This part closes the top of a single-acting lift cylinder, guides its 35 mm ram and keeps oil in and dirt out, at up to 170 bar. Measured down from the top face of the cylinder's collar, there is a seat of 50 bore and 12 depth, then an M48 x 1.5 thread down to 42, then the barrel's 45 bore. An M5 bleed hole enters the collar's thread 38 down, and must stay open to the oil. The piston must be stopped 62 below that face, where the full pressure ends up on this part. It has to hold a bush 35 x 39 x 30, a rod seal 35 x 43 x 6.3, a wiper 35 x 43 x 4.5 and an O-ring 46 x 2.4. The cylinder passes through openings of 63.4, the upper of which reaches 42 above the collar's face, and fitters must be able to unscrew this part in place. 600 a year, indoors.

With the piston on its stop, 17 MPa acts over the 50 seat: 33 kN. A turned piece of C45, zinc-plated, screws into the collar over 20 mm of M48 x 1.5 and carries this easily.

Its 60 head rests on the collar and passes the 63.4 openings. Below the head comes a 49.9 land with the O-ring groove, so the ring seals in the smooth seat and oil stays out of the upper joint. Then come the thread, with a run-out groove, and a 44.45 nose that ends 62 down as the piston's stop. The thread ends 36 down, so that the bleed hole opens beside the nose.

The bush is pressed in from below, where it centres the ram before the lips meet it. Seal and wiper sit above it in closed grooves of 43 diameter, 7 and 5 wide. The bore between is 35.4, so the ram touches only bush and lips. Two 4 mm holes in the top take a pin spanner, since an opening of 63.4 leaves no room for a spanner round the head. The head's top lies 10 below the opening's rim, so the spanner's pins must stand on a ring that goes down beside the ram: 62 outside, with a slot of 36 to pass the ram.

The model, in CadQuery:

```python
"""Gland. z runs up from the end of the nose, where the piston stops; the collar's top face is at z = 62."""

import cadquery as cq

LEAD_IN = 0.5
SEAL_BORE = 50  # H8 seat for an O-ring 46 x 2.4
STEPS = [(44.45, 26), (48, 24), (SEAL_BORE - 0.1, 12), (60, 32)]
BORES = [(39, 30), (35.4, 64)]
GROOVES = [(53, 3.2, 46), (46, 4, 45.5)]
RECESSES = [(75, 7, 43), (86, 5, 43)]
SPANNER_HOLES = [(0, 26), (0, -26)]

nose, body, seat, collar = (d / 2 for d, _ in STEPS)
wide, narrow = (d / 2 for d, _ in BORES)
z1, z2, z3, top = (sum(length for _, length in STEPS[:n]) for n in (1, 2, 3, 4))
shoulder = BORES[0][1]

# (radius, z) up the stepped outside and back down the bore, with a lead-in on each open edge
profile = [
    (nose - LEAD_IN, 0),
    (nose, LEAD_IN),
    (nose, z1),
    (body - LEAD_IN, z1),
    (body, z1 + LEAD_IN),
    (body, z2),
    (seat, z2),
    (seat, z3),
    (collar - LEAD_IN, z3),
    (collar, z3 + LEAD_IN),
    (collar, top - LEAD_IN),
    (collar - LEAD_IN, top),
    (narrow + LEAD_IN, top),
    (narrow, top - LEAD_IN),
    (narrow, shoulder + LEAD_IN),
    (narrow + LEAD_IN, shoulder),
    (wide, shoulder),
    (wide, LEAD_IN),
    (wide + LEAD_IN, 0),
]

gland = cq.Workplane("XZ").polyline(profile).close().revolve(360, (0, 0, 0), (0, 1, 0))

for z, width, d in GROOVES:
    gland = gland.cut(cq.Workplane("XY").workplane(offset=z).circle(collar + 1).circle(d / 2).extrude(width))

for z, width, d in RECESSES:
    gland = gland.cut(cq.Workplane("XY").workplane(offset=z).circle(d / 2).extrude(width))

# for the pin spanner
gland = gland.cut(cq.Workplane("XY").workplane(offset=top).pushPoints(SPANNER_HOLES).circle(4 / 2).extrude(-5))

result = gland
```
